In a robot gripper one pinion drives two of these in opposite directions, and each carries a jaw 12.5 mm either way from its middle position. The pinion has 18 teeth of module 1 at 20°, 10 mm wide, in steel. From its axis, the guiding wall of the anodised aluminium channel is 18.05 mm away, and the channel is 12.1 mm deep. End covers leave 33.4 mm from the pinion's axis along the travel. The jaw is held by two M3 screws from above, 14 mm from the pinion's axis and 4.5 mm either side of the middle. The motor's 3.4 N m, shared by two meshes at 9 mm radius, loads the teeth with 190 N. Annual quantity: 120.

It slides in aluminium and meshes with steel, so I choose brass C360, which runs well against both and cuts cleanly. The blank is sawn from drawn bar, 10 × 12 mm, and the teeth are milled gap by gap with a form cutter.

The length is 41 mm. At full travel the end stands 20.5 + 12.5 = 33 mm from the pinion's axis, just inside the cover. At the other end 8 mm of teeth remain past the axis, so the mesh never runs out.

A tooth is 2.4 mm thick at its root and 2.25 mm high. With all 190 N at the tip of one tooth over 10 mm of width, bending is about 45 MPa, well within the brass.

The back runs 0.05 mm from the channel wall, which takes the teeth's separating force. Height play is 0.1 mm. The M3 threads are 8 mm deep and sit between tooth roots and back, with over 2 mm of metal on each side.

The part in FreeCAD (millimetres):

```python
"""Gripper rack. Lies at +x of the pinion, with a gap on y = 0."""

import math
import FreeCAD as App
import Part
from FreeCAD import Vector

PITCH = {2.5: 0.45, 3: 0.5, 4: 0.7, 5: 0.8, 6: 1, 8: 1.25, 10: 1.5, 12: 1.75, 16: 2}


def tapped(places, m, depth):
    pitch = PITCH[m]
    d = round((m - pitch) * 10 + 0.01) / 10
    down = Vector(0, 0, -1)
    tools = []
    for p in places:
        thread = Part.makeCylinder(m / 2, depth, p, down)
        core = Part.makeCylinder(d / 2, 3 * pitch, p + Vector(0, 0, -depth), down)
        tip = Part.makeCone(d / 2, 0, 0.3 * d, p + Vector(0, 0, -depth - 3 * pitch), down)
        tools.append(thread.multiFuse([core, tip]))
    return tools


RACK_HEIGHT = 12
MODULE, PINION_TEETH, BACKLASH, RACK_LENGTH, RACK_BACK, RACK_X = 1, 18, 0.1, 41, 18, 14
JAW_END = 141
PINION_R = MODULE * PINION_TEETH / 2
JAW_SCREWS = [Vector(RACK_X, y, JAW_END) for y in (-4.5, 4.5)]


def rack_holes():
    return tapped([Vector(p.x, p.y, RACK_HEIGHT) for p in JAW_SCREWS], 3, 8)


pitch, slope = math.pi * MODULE, math.tan(math.radians(20))
wide = pitch / 4 + BACKLASH / 2
flank = [(PINION_R - MODULE, wide + slope * MODULE), (PINION_R + 1.25 * MODULE, wide - 1.25 * slope * MODULE)]

outline = [Vector(PINION_R - MODULE, -RACK_LENGTH / 2, 0)]
for i in range(-6, 7):
    outline += [Vector(x, i * pitch - y, 0) for x, y in flank]
    outline += [Vector(x, i * pitch + y, 0) for x, y in flank[::-1]]
outline += [
    Vector(PINION_R - MODULE, RACK_LENGTH / 2, 0),
    Vector(RACK_BACK, RACK_LENGTH / 2, 0),
    Vector(RACK_BACK, -RACK_LENGTH / 2, 0),
]

rack = Part.Face(Part.makePolygon(outline + outline[:1])).extrude(Vector(0, 0, RACK_HEIGHT))
for hole in rack_holes():
    rack = rack.cut(hole)

result = rack
Part.show(result)
```
